The operator steers a hanging drum by two upright grips, one for each hand. Design the grip.

Heights are from the underside of the lower of two steel plates that hold it. Both plates are 8 mm thick, with a 28.4 mm hole for the grip; the upper one begins at 314 mm. The grip is welded to both. The hand works between them.

Below the lower plate hangs a push-button box that the same hand can reach. Its mounting plate, 48 mm high, is welded to the side of the grip, centred 104 mm below the datum.

Normal push is under 100 N. Allow for 500 N if someone stumbles and hangs on, either midway between the plates or at the button box. Both ends get push-in caps. It is painted, used all day indoors, and needed 80 times a year.

A hand closes well round 28 mm, and the plates are cut for that size, so the grip is a length of 28 mm tube, sawn square and left plain.

The length is 457 mm. It ends 4 mm above the upper plate, which leaves an edge to weld, and 131 mm below the lower one, just past the button box's plate. Between the plates 306 mm stay free, enough to shift the hand as the drum rises.

The wall is 2 mm, giving a section modulus of 990 mm³. A 500 N pull midway gives 500 x 306/4 = 38 N m, or 39 MPa. At the button box it gives 500 x 104 = 52 N m, or 52 MPa. Mild steel S235 has ample strength for both and welds easily. The open 24 mm bore takes the end caps.

The part in build123d (millimetres):

```python
"""Side grip, upright, with its lower end on z = 0; the underside of the lower plate is at z = 131.

GRIP_Z gives the heights of its two ends on the machine, where that underside is at -1194.
"""

from build123d import *

ON = (Align.CENTER, Align.CENTER, Align.MIN)
HANDLE_WALL = 2
GRIP_Z = (-1325, -868)
GRIP_D = 28


def through(diameter, *spots):
    """Holes right through the part that is being built."""
    with Locations(*spots or [(0, 0)]):
        Hole(diameter / 2)


def boss(diameter, height, *places):
    with Locations(*places or [(0, 0, 0)]):
        Cylinder(diameter / 2, height, align=ON)


diameter = GRIP_D
wall = HANDLE_WALL
length = GRIP_Z[1] - GRIP_Z[0]

with BuildPart() as tube:
    boss(diameter, length)
    through(diameter - 2 * wall)

result = tube.part
```
